- Needed: the counter-blade of bypass pruning shears, 200,000 a year. It cradles a green stem of up to 18 mm while the blade slides past.
- Datum: pivot axis, shearing plane z = 0, y toward the jaws. This part lies behind z = 0.
- It sits on a 7.95 mm pivot journal.
- Behind it is an aluminium horn, with rivets at (18.6, 18.9) and (25, 38). They carry 26 Nm about the pivot.
- The blade has a convex edge and turns 47 degrees. Locked, its point rests at (15.0, 69.1) and must be covered.
- The blade slides over the front face, pressed on with 155 N.
- With the jaws open, a ledge on the other handle rests on this part's back edge, on a line through (10.7, -1.3) at 48 degrees.
- Rain, sap, and nights outdoors.

It works wet and bare, so I use 420 stainless, blanked, hardened and ground to 2.8 mm on both faces.

The throat is a concave arc of 36.9 mm radius, which keeps the stem from sliding toward the tip. Behind a 0.8 mm land it is relieved at 60 degrees to the face, which leaves a narrow edge for the stem to bear on. The tip is broad enough to lie under the blade's point when locked. The back edge is straight where the ledge rests.

A ring of 9.5 mm radius surrounds the 8 mm bore, which is ground to fit the journal. The rivet holes are 3.7 mm, countersunk from the front so that the heads can sit below the sliding face. The outer one has only 3 mm of metal to the edge, about one thickness. A punch would bulge that, so both are drilled.

CAD program (CadQuery, mm):

```python
"""Hook plate."""

from math import radians, sin, tan
import cadquery as cq

PLATE = 2.8
THROAT_CENTRE, THROAT_R, HEEL_R = (-19.9, 46.9), 36.9, 9.5
HOOK = [(-3, 16, 0), (-8, 4, 0), (8, -4.2, 0), (29.2, 19, 42), (30.6, 50, 37), (19.2, 63.4, 15), (17, 70, 2.3), (12.3, 69.8, 1.8), (15.3, 58, 20), (14, 48, 0)]
HOOK_BEVEL, HOOK_LAND = 60, 0.8
RIVETS, RIVET_HEAD_D = [(18.6, 18.9), (25, 38)], 4.7
RIVET_HOLE = 3.7
RIVET_SUNK = 0.2
SINK_D = RIVET_HEAD_D + 2 * RIVET_SUNK
BORE = 8


def outline(corners):
    """A closed outline of (x, y, corner radius), starting at a sharp corner."""
    points = [cq.Vector(x, y) for x, y, _ in corners]
    shape = cq.Workplane("XY").moveTo(*corners[0][:2])
    for i in range(1, len(corners)):
        corner, r = points[i], corners[i][2]
        if r == 0:
            shape = shape.lineTo(corner.x, corner.y)
            continue
        back = (points[i - 1] - corner).normalized()
        ahead = (points[(i + 1) % len(points)] - corner).normalized()
        half = back.getAngle(ahead) / 2
        start = corner + back * (r / tan(half))
        middle = corner + (back + ahead).normalized() * (r / sin(half) - r)
        end = corner + ahead * (r / tan(half))
        shape = shape.lineTo(start.x, start.y).threePointArc((middle.x, middle.y), (end.x, end.y))
    return shape.close()


rise, bottom = tan(radians(HOOK_BEVEL)), PLATE + 1

# the throat, with its bevel below the land
throat = (
    cq.Workplane("XZ", origin=(*THROAT_CENTRE, 0))
    .polyline([
        (0, 1),
        (THROAT_R, 1),
        (THROAT_R, -HOOK_LAND),
        (THROAT_R + (bottom - HOOK_LAND) / rise, -bottom),
        (0, -bottom),
    ])
    .close()
    .revolve(360, (0, 0), (0, 1))
)
heel = cq.Workplane("XY").circle(HEEL_R).extrude(-PLATE)

result = (
    outline(HOOK)
    .extrude(-PLATE)
    .cut(throat)
    .union(heel)
    .pushPoints([(0, 0)])
    .hole(BORE)
    .pushPoints(RIVETS)
    .cskHole(RIVET_HOLE, SINK_D, 90)
)
```
